Clamping a carbon propeller to a drone's motor without crushing its hub is this part's whole job. Measured from the motor's seat, the hub is 7 mm high and 30 mm across with a 10.1 mm bore, a 10 mm centring head stands 6 mm up inside that bore, and four M3 screws on a 20 mm circle pass through the hub's 3.2 mm holes down into the motor. The joint carries 126 N of lift and 3.3 N m of torque in rain and spray; the yearly need is 1,200.

Friction under the hub should carry the torque, not the screws' sides. At a radius of 10 mm, 3.3 N m is 330 N. With a friction coefficient of 0.15 the hub must be pressed on its seat with 2.2 kN. The lift takes up to 126 N off that, so the screws must press with 2.33 kN, or about 580 N each. Directly under a screw head that would be over 30 MPa on the carbon. A disc spreads it to between 4 and 5 MPa.

It is 28 mm across, just inside the hub, and 3 mm thick. The screw heads stand fully on its flat, inside a 0.4 mm chamfer. It needs no centre hole, because the centring head ends 1 mm below it. The four holes are 3.4 mm, so the screws pass freely. The centring head alone places the propeller: it has 0.05 mm of play a side in the bore, and the screws have 0.1 mm in the hub's holes.

Aluminium 6061-T6 is light, but left bare against wet carbon it can corrode, and rain and spray wet this joint. The disc must therefore be anodised all over, and still has to be inspected, because a scratch bares the metal again. It is turned and parted from bar, drilled in a jig, then anodised.

The model, in CadQuery:

```python
"""Propeller disc. Its underside is at z = 0, on top of the hub, 7 mm above the motor's seat."""

import cadquery as cq

CLEAR = {3: 3.4, 4: 4.5, 5: 5.5}  # clearance holes
EDGE = 0.4  # broken upper edge
PROP_PCD = 20
DISC_D, DISC_T = 28, 3

disc = (
    cq.Workplane("XY")
    .circle(DISC_D / 2)
    .extrude(DISC_T)
    .faces(">Z")
    .edges()
    .chamfer(EDGE)
)
disc = (
    disc.faces(">Z")
    .workplane(origin=(0, 0, DISC_T))
    .polarArray(PROP_PCD / 2, 0, 360, 4)
    .hole(CLEAR[3])
)

result = disc
```
